Our gel tank's lid needs a piece that holds a socket and guides it onto an upright plug. Heights count up from the lid's underside.

It sits in a 14 mm hole through the 6 mm acrylic lid, with nothing below. The plug enters from below, up to 4 mm off axis. Its pin is 3.9 mm across, 4.44 mm over the springs.

A soft boot with the socket inside enters from above. Its 9.4 mm shank ends at 5.7 mm and its flange rests at 16 mm. It has an 11 mm barb from 7 to 8.7 mm, and a groove centred at 12 mm for two opposed M4 set screws. It must float 0.3 mm sideways.

The socket's brass starts at 9.5 mm and carries 200 V, out of a finger's reach. The plug pushes or pulls with at most 16 N. Expect buffer vapour and mild detergent. Yearly need: 800.

Apart from two screw holes the collar is round, so it is turned from acrylic rod. Acrylic also cements to the lid.

A 13.8 mm spigot, 6 mm long, fills the lid's hole flush with the underside and leaves 0.1 mm all round for cement. Closing the lid pushes the collar upwards: 16 N / (π x 13.8 x 6 mm²) = 0.06 MPa in the joint. On opening, the 16 mm body bears down on the lid.

The 12.5 mm funnel catches a 3.9 mm pin from (12.5 - 3.9) / 2 = 4.3 mm aside. It narrows to a 5 mm bore at 3.75 mm. That passes the plug's springs but stops a finger 5.75 mm short of the brass.

Above, a 10 mm bore gives the boot its 0.3 mm of float, as long as the set screws stop short of the floor of its groove. An 11.6 mm groove takes the barb. The 3 mm wall at the set screws holds four turns of M4 thread.

CAD program (OpenSCAD, mm):

```openscad
// Collar. z = 0 is the lid's top face, 6 mm above its underside.
// BORE_FLOOR, CATCH_Z and FLANGE_SEAT count from the underside, SET_H from z = 0.

$fn = 96;

SHEET = 6;
COLLAR_D = 16;
COLLAR_H = 10;
COLLAR_BORE = 10;
SPIGOT_D = 14;
CEMENT_GAP = 0.2;
FUNNEL_D = 12.5;
SHROUD_BORE = 5;
BORE_FLOOR = 5.5;
// groove for the boot's barb
CATCH_D = 11.6;
CATCH_Z = 7;
CATCH_W = 2;
SET_D = 4;
SET_H = 6;
FLANGE_SEAT = SHEET + COLLAR_H;
eps = 0.01;

module body() {
    cylinder(h = COLLAR_H, d = COLLAR_D);
    translate([0, 0, -SHEET])
        cylinder(h = SHEET + eps, d = SPIGOT_D - CEMENT_GAP);
}

module bore() {
    translate([0, 0, BORE_FLOOR - SHEET])
        cylinder(h = FLANGE_SEAT - BORE_FLOOR + eps, d = COLLAR_BORE);
}

// 90 degree funnel that leads into the shroud's bore
module funnel() {
    translate([0, 0, -SHEET - eps]) {
        cylinder(h = SHEET + eps, d = SHROUD_BORE);
        cylinder(h = FUNNEL_D / 2 + eps, r1 = FUNNEL_D / 2 + eps, r2 = 0);
    }
}

module catch_groove() {
    translate([0, 0, CATCH_Z - SHEET])
        cylinder(h = CATCH_W, d = CATCH_D);
}

module set_hole() {
    translate([0, 0, SET_H])
        rotate([90, 0, 90])
            cylinder(h = COLLAR_D + 2, d = SET_D, center = true);
}

difference() {
    body();
    bore();
    funnel();
    catch_groove();
    set_hole();
}
```
